- Holds the ring magnet of a small outer-rotor motor, closes its magnetic circuit and joins it to a plastic fan hub.
- Magnet: 17.96 mm outside, 16.4 mm bore, 10.8 mm long, four poles, 0.56 T remanence. It is glued in from the open end and needs a definite stop.
- Below the magnet, a ledge at least 0.6 mm high must stay free for balancing putty.
- Hub: moulded over the outside and closed end. It is 21.9 mm across at the open rim and needs 0.8 mm of resin there.
- Resin also passes through the centre to hold a shaft with a 2.6 mm head.
- The hub has six 1.6 mm air vents at radius 4, which must stay open.
- Torque 3.3 mN·m, 15,000 rpm, air of -10 to 70 °C.
- 1,000,000 a year.

Flux between neighbouring poles returns through the cup's wall, so it has to be soft magnetic steel. I draw it from 1 mm DC01; the wall then works at an estimated 1.7 T, close to saturation. That gives 20 mm outside and an 18 mm bore, with 0.02 mm a side for the magnet's glue. The hub keeps 0.95 mm of resin at the rim.

The inside corner radius is 2 mm, two thicknesses, which suits drawing. It also does the locating: the magnet stops on the curve 1.7 mm from the floor and centres itself. A height of 14.2 mm leaves a 0.68 mm ledge for putty.

The end is pierced with a 4.4 mm hole for the resin round the shaft, six 1.8 mm holes at radius 6 and the six vents between them. Resin in the outer six keys the hub: 3.3 mN·m / 6 mm / 6 is under 0.1 N each. Zinc plating follows piercing, so the cut edges are covered.

CAD program (CadQuery, mm):

```python
"""Rotor cup."""

import cadquery as cq

CUP_D = 20
CUP_T = 1
CUP_H = 14.2
CUP_CORNER = 2
CUP_HOLE_D, STAKES, STAKE_D, STAKE_R = 4.4, 6, 1.8, 6
VENTS, VENT_D, VENT_R = 6, 1.6, 4  # through the closed end: the fan's own pressure drives air through the stator


def cup_outside():
    return (
        cq.Workplane("XY")
        .circle(CUP_D / 2)
        .extrude(CUP_H)
        .faces(">Z")
        .edges()
        .fillet(CUP_CORNER + CUP_T)
    )


cup = cup_outside().faces("<Z").shell(-CUP_T)
cup = cup.faces(">Z").workplane(origin=(0, 0, CUP_H)).hole(CUP_HOLE_D)
cup = (
    cup.faces(">Z")
    .workplane(origin=(0, 0, CUP_H))
    .polarArray(STAKE_R, 180 / STAKES, 360, STAKES)
    .hole(STAKE_D)
)
cup = (
    cup.faces(">Z")
    .workplane(origin=(0, 0, CUP_H))
    .polarArray(VENT_R, 0, 360, VENTS)
    .hole(VENT_D)
)

result = cup
```
